- Eight of these let the rear hangers of a drone's spray tank be screwed to it; 960 a year.
- The tank wall is HDPE, 3.5 mm thick and flat here, with a 20 mm hole for each.
- Each holds a bought brass insert with an M6 thread: 12 mm diameter, 14 mm long under a 20 mm flange, pressed in hot from outside.
- No path may lead from the screw to the liquid, which is fertiliser or pesticide.
- Worst load, at a 3 g landing with 100 kg of liquid: about 310 N across the screw and 330 N of pull, both together.
- The joint to the wall must stay tight for the tank's life.

A joint that stays tight against chemicals on a polyethylene wall is best welded, so the boss is HDPE too. It is round, so it can be turned from bar and spin-welded in place.

A 20 mm plug fills the hole and reaches 14 mm inward from the wall's outer face. Outside, a flange of 29 mm diameter and 4 mm thickness lies on the wall. The ring between 20 and 29 mm has 346 mm², so a pull of 330 N loads the weld with only about 1 MPa. The 310 N across the screw acts at the insert's face, 5.5 mm out from the weld, and its bending adds about 0.9 MPa at the ring's rim. Together that is 1.9 MPa, and HDPE yields only above 20 MPa.

The bore for the insert starts at the flange's face. It is 11.4 mm wide, 0.6 mm less than the insert. In a bore just as wide as the insert, the hot brass would melt no plastic into its knurls, and the pull could draw it out. The bore is 15 mm deep, 1 mm more than the insert is long, or the plastic that the insert pushes ahead of it could keep its flange off the boss. That leaves a closed floor of 3 mm, and the liquid never meets the thread. The flange is wider than the insert's, so the brass bears fully on plastic.

The model, in CadQuery:

```python
"""Mount boss."""

import cadquery as cq

LEAD_IN = 0.5
INSERT_D = 12
INSERT_L = 14
BORE_D, BORE_L = INSERT_D - 0.6, INSERT_L + 1  # the hot insert melts its knurls into the wall, and the plastic that it pushes ahead has room
MOUNT_D, MOUNT_L, MOUNT_FLANGE_D, MOUNT_FLANGE = 20, 14, 29, 4  # the plug's diameter and length, the flange's diameter and thickness

result = (
    cq.Workplane("XY")
    .circle(MOUNT_FLANGE_D / 2)
    .extrude(MOUNT_FLANGE)
    .faces(">Z")
    .edges()
    .chamfer(LEAD_IN)
    .faces("<Z")
    .workplane()
    .circle(MOUNT_D / 2)
    .extrude(MOUNT_L)
    .faces("<Z")
    .edges()
    .chamfer(LEAD_IN)
    .faces(">Z")
    .workplane()
    .hole(BORE_D, BORE_L)
)
```
